Each belt drive on our router needs a plate between motor and gearcase lid that lets the motor slide 4 mm either way to tension the belt. All sizes are from the motor's axis at mid-stroke, with x along the slide.

The motor has an 86 mm square flange 10 mm thick, a 73 mm pilot 2 mm high, and holes for M6 at ±34.8 both ways. The lid is flat, and the case takes M6 screws at x ±25, y ±53. Two M4 set screws push the plate's edge from the −x side, at y ±36 and 7 mm above the lid. Their lugs end at x −57. Lid screw heads begin at y ±68.

The belt's peak pull is 590 N plus its pretension, 21.5 mm below the lid's face. The motor weighs 4 kg and may hang sideways. Three drives a machine, 180 plates a year.

The slots must lie outside the motor, or their screws can't be reached. At y ±53 a 12 mm washer starts 4 mm clear of the 86 mm flange. That leads to a plate 128 mm wide, which stays 4 mm inside the lid's screw heads. It is 100 mm long, so 7 mm remains to the lugs at mid-stroke and 3 mm at the end.

Thickness follows from the set screws: they push 7 mm above the lid, so an 8 mm plate puts their centres on metal. It also gives M6 × 16 motor screws 6 mm of thread. S235 suits both the threads and the pushed edge.

It is laser-cut, tapped in a jig and zinc plated. The four slots are 7 mm wide with 8 mm between end centres, which is the full stroke. The 73.4 mm bore takes the motor's pilot with 0.4 mm of play.

The part in build123d (millimetres):

```python
"""Motor plate."""

from build123d import *

UP = (0, 0, 1)
RIGHT = (1, 0, 0)
BACK = (0, 1, 0)
CUT = Mode.SUBTRACT


def grid(xs, ys, zs):
    """Every point with these coordinates; a single number stands for a list of one."""
    xs, ys, zs = (v if isinstance(v, (list, tuple)) else [v] for v in (xs, ys, zs))
    return [(x, y, z) for x in xs for y in ys for z in zs]


def both(value, middle=0):
    return [middle - value, middle + value]


MOTOR_PILOT = 73
MOTOR_HOLES = grid(both(34.8), both(34.8), 0)
MOTOR_PLATE, MOTOR_SLOTS, MOTOR_SLIDE = (100, 128, 8), grid(both(25), both(53), 0), 8


def rods(points, way, d, length, mode=Mode.ADD):
    with Locations(*[Plane(p, z_dir=way) for p in points]):
        Cylinder(d / 2, length, align=(Align.CENTER, Align.CENTER, Align.MIN), mode=mode)


def holes(points, way, d, depth):
    rods(points, way, d, depth, CUT)


def across(axis, value):
    """The plane square to an axis, with the other two axes in their order; its normal is +x, -y or +z."""
    return {"x": Plane.YZ.offset(value), "y": Plane.XZ.offset(-value), "z": Plane.XY.offset(value)}[axis]


def slab(axis, span, size, radius, middles=((0, 0),), mode=Mode.ADD):
    """Rounded rectangles, drawn across an axis and extruded along it."""
    with BuildSketch(across(axis, span[0])) as outline:
        with Locations(*middles):
            RectangleRounded(*size, radius)
    extrude(outline.sketch, span[1] - span[0], dir={"x": RIGHT, "y": BACK, "z": UP}[axis], mode=mode)


with BuildPart() as plate:
    slab("z", (0, MOTOR_PLATE[2]), MOTOR_PLATE[:2], 6)
    holes([(0, 0, 0)], UP, MOTOR_PILOT + 0.4, MOTOR_PLATE[2])
    holes(MOTOR_HOLES, UP, 6, MOTOR_PLATE[2])
    with BuildSketch():  # the plate slides to tension the belt
        with Locations(*MOTOR_SLOTS):
            SlotCenterToCenter(MOTOR_SLIDE, 7)
    extrude(amount=MOTOR_PLATE[2], mode=CUT)

result = plate.part
```
